Design the body that holds a robot arm's shoulder shaft under a frame rail. The datum is the shaft's axis, in the plane of the rail's side face.

- Rail: lower edge 18.5 mm above the axis, 20 mm high, M3 sliding nuts at 28.5 mm. Its lower edge has a seat 18 mm wide and 2 mm high over the axis, solid for 4.5 mm in.
- Bearings: 19 x 6 from 2 to 8 mm, with a 0.5 mm wave washer behind it; 22 x 7 from 32 to 39 mm.
- A cover plate closes the front at 38 mm and takes the bearing's last 1 mm. Its two M3 screws are 5.5 mm either side and 14.5 mm below the axis.
- Stop: a shoulder screw, 6 mm shank and 9.5 mm of M5 thread, enters from the rail's side, 13.7 mm inward and 22.5 mm below the axis. It takes 520 N, 10 mm outside the datum plane.
- A motor's side is 22.8 mm inward.

The belt pulls 149 N at 55 mm; a hand on the arm adds 20 N m across the shaft. Forty a year.

Both bearings must share one axis, so their seats are bored from the front in one set-up, in a block of 6061-T6. The bores step down: 22 mm for 6 mm of depth, then 19 mm, then a 15 mm hole through a 1.5 mm lip that backs the wave washer.

The barrel is 25 mm wide and 38 mm long, with 1.5 mm of wall beside the larger bearing. It extends 9 mm downward to give the cover's screws metal.

A 7 mm tab lies on the rail with two M3 holes, and a sloping gusset ties it to the barrel. The 17.96 mm wide tenon sets position. The screws' hold against 20 N m is to be tested.

That load sets the tab's thickness. The gusset ends 13 mm above the axis, and from there to the rail 20 N m bends the bare tab, 25 mm wide. At 3.5 mm thick it would see 392 MPa, where 6061-T6 yields at 276 MPa. At 7 mm it sees 98 MPa, and 135 MPa across the screw holes. It takes M3 x 12 screws, which reach 5 mm into the rail.

The stop's ear is 12 mm across and 16.5 mm long. Its first 6 mm fit the screw's shank, so 520 N × 10 mm of bending goes into the shank and not the thread. The ear clears the motor by 3 mm.

The model, in OpenSCAD:

```openscad
// Bearing housing. Origin on the shaft's axis, in the face that lies on the rail.

$fn = 96;
eps = 0.01;

SHOULDER_DROP = 38.5;
SWING = [-30, 85];  // arm angle from level, positive downward: a work cylinder of 220 x 150
M3 = 3;
M5 = 5;
CLEAR_M3 = 3.4;
CORE_M3 = 2.5;
LEAD_IN = 0.3;
RAIL = 20;
// each shoulder is housed in its rail's lower edge
TENON_W = 18;
TENON_H = 3.5;
TENON_L = 3.5;
TENON_FIT = 0.04;
HOUSED = 2;
HOUSING_W = 25;
HOUSING_L = 38;
HOUSING_BELLY = 9;
// between gusset and rail the tab alone carries 20 N m
TAB_T = 7;
TAB_TOP = 37.5;
TAB_PITCH = 13;
GUSSET = 13;
TAB_HOLE_Y = SHOULDER_DROP - RAIL / 2;
BEARING_D = 19;
FIXED_D = 22;
FIXED_W = 7;
LIP_T = 1.5;
LIP_BORE = 15;
PLATE_PILOT = 1;
PLATE_SCREWS = [[-5.5, -14.5], [5.5, -14.5]];
PLATE_TAP = 9;
PLATE_DRILL = 11;
PLATE_TOP = SHOULDER_DROP - RAIL;
TUBE = 15;
// arm angle at which its tube touches the stop's buffer, and how far out along the arm
STOP_ANGLE = SWING[1] + 3;
STOP_AT = 22;
STOP_PIN = 6;
STOP_SEAT = 6;
BUFFER_D = 14;
// the housing's ear, which takes the screw
EAR_D = 12;
EAR_L = 16.5;
EAR_BLEND = 8.2;
STOP_OFF = (TUBE + BUFFER_D) / 2;
STOP = [STOP_AT * cos(STOP_ANGLE) - STOP_OFF * sin(STOP_ANGLE),
        -STOP_AT * sin(STOP_ANGLE) - STOP_OFF * cos(STOP_ANGLE)];  // from the shoulder axis

r = HOUSING_W / 2;

// A barrel's section, with a neck that runs out along +x.
module neck(radius, width, length, blend) {
    offset(r = -blend) offset(delta = blend) {
        circle(radius);
        translate([0, -width / 2]) square([length, width]);
    }
}

// A hole down from z = 0, with an optional chamfer at its mouth.
module hole(d, depth, lead = 0) {
    translate([0, 0, -depth]) cylinder(h = depth + eps, d = d);
    if (lead > 0)
        translate([0, 0, -lead])
            cylinder(h = lead + eps, r1 = d / 2, r2 = d / 2 + lead + eps);
}

module barrel() {
    linear_extrude(HOUSING_L) hull() {
        circle(r);
        translate([0, -HOUSING_BELLY]) circle(r);
    }
}

// tab and gusset
module tab() {
    rotate([90, 0, 90]) linear_extrude(HOUSING_W, center = true)
        polygon([[0, 0], [TAB_TOP, 0], [TAB_TOP, TAB_T], [GUSSET, TAB_T], [0, TAB_T + GUSSET]]);
}

// ear for the stop
module ear() {
    reach = STOP - [0, -HOUSING_BELLY];
    translate([0, -HOUSING_BELLY, 0]) rotate(atan2(reach[1], reach[0]))
        linear_extrude(EAR_L) {
            neck(r, EAR_D, norm(reach), EAR_BLEND);
            translate([norm(reach), 0]) circle(d = EAR_D);
        }
}

// its top sets the axis's height and its flanks the radius
module tenon() {
    w = TENON_W - TENON_FIT;
    c = 0.5;
    translate([0, PLATE_TOP + HOUSED - TENON_H / 2, -TENON_L])
        linear_extrude(TENON_L + eps) hull() {
            square([w - 2 * c, TENON_H], center = true);
            square([w, TENON_H - 2 * c], center = true);
        }
}

difference() {
    union() {
        barrel();
        tab();
        ear();
        tenon();
    }

    translate(STOP) rotate([0, 180, 0]) {
        hole(STOP_PIN, STOP_SEAT, LEAD_IN);
        hole(M5, EAR_L + eps);
    }

    translate([0, 0, HOUSING_L]) {
        hole(FIXED_D, FIXED_W - PLATE_PILOT, LEAD_IN);
        translate([0, 0, -(FIXED_W - PLATE_PILOT)])
            hole(BEARING_D, HOUSING_L - LIP_T - (FIXED_W - PLATE_PILOT), LEAD_IN);
        hole(LIP_BORE, HOUSING_L + eps);
        for (p = PLATE_SCREWS) translate(p) {
            hole(M3, PLATE_TAP);
            hole(CORE_M3, PLATE_DRILL);
        }
    }

    for (x = [-TAB_PITCH / 2, TAB_PITCH / 2])
        translate([x, TAB_HOLE_Y, TAB_T]) hole(CLEAR_M3, TAB_T + eps);
}
```
